- **Job:** foot of a 1,050 kg machine that stands unanchored on smooth concrete under sewage. Three feet share the load, 1.18 m from the machine's axis.
- **Load:** 3.4 kN down in air, and 0.7 kN sideways at peak motor torque.
- **Datum:** centre of the foot on the flat steel underside; x points outward.
- **Holding screws:** two M16 socket screws at (7, ±128) mm. Each has a 30 mm washer and a 22.2 mm steel sleeve, 34 mm long, that stops against the underside.
- **Other screws:** two M12 socket heads hang from the underside at (3, ±40) and must stay reachable from below.
- **Nearby:** a bolt at (106, 0) ends 26 mm below the underside; its washer is 30 mm across.
- **Room:** the steel reaches x = 151, and at least 160 mm to each side up to x = 51.
- **Quantity:** 120 a year.

Grip on wet concrete decides the material: hard nitrile rubber, about 90 Shore A. The block is 102 × 304 × 60 mm, sawn from bar and drilled, so it needs no mould.

With its holes taken off, it bears on about 27,400 mm², so 3.4 kN gives only 0.12 MPa.

The height follows from the M16 screws. Each sits in a recess 34 mm wide and 25 mm deep, which leaves 35 mm of rubber above it. The sleeve is 34 mm long, so tightening squeezes the rubber by 1 mm and then stops on steel. Washer and head take 19 mm, so the head stays about 7 mm off the floor. The neighbouring bolt end clears the floor by 34 mm.

The sleeves pass through 22.5 mm holes. Two plain 34 mm holes run right through over the M12 heads, so a key reaches them with the pad in place.

The part in OpenSCAD (millimetres):

```openscad
// Floor pad. The origin is the centre of its face on the floor, z points up, and the steel underside lies on z = 60.

$fn = 96;

PAD_R = 1181;
PAD_L = 102;
PAD_W = 304;
PAD_H = 60;
PAD_RECESS = 34;
PAD_RECESS_DEPTH = 25;
PAD_BORE = 22.5;
PAD_BOLTS = [[1188, 128], [1188, -128]];
FOOT_SCREWS = [[1184, 40], [1184, -40]];  // the M12 heads; like PAD_R and PAD_BOLTS, x counts from the machine's axis
eps = 0.01;

PAD_HOLES = [for (p = PAD_BOLTS) [p.x - PAD_R, p.y]];
PAD_RELIEFS = [for (p = FOOT_SCREWS) [p.x - PAD_R, p.y]];

module through_hole(d) {
    translate([0, 0, -eps])
        cylinder(d = d, h = PAD_H + 2 * eps);
}

// Bolt hole with its recess in the floor face
module bolt_hole() {
    through_hole(PAD_BORE);
    translate([0, 0, -eps])
        cylinder(d = PAD_RECESS, h = PAD_RECESS_DEPTH + eps);
}

difference() {
    translate([-PAD_L / 2, -PAD_W / 2, 0])
        cube([PAD_L, PAD_W, PAD_H]);
    for (p = PAD_HOLES)
        translate(p) bolt_hole();
    for (p = PAD_RELIEFS)
        translate(p) through_hole(PAD_RECESS);
}
```
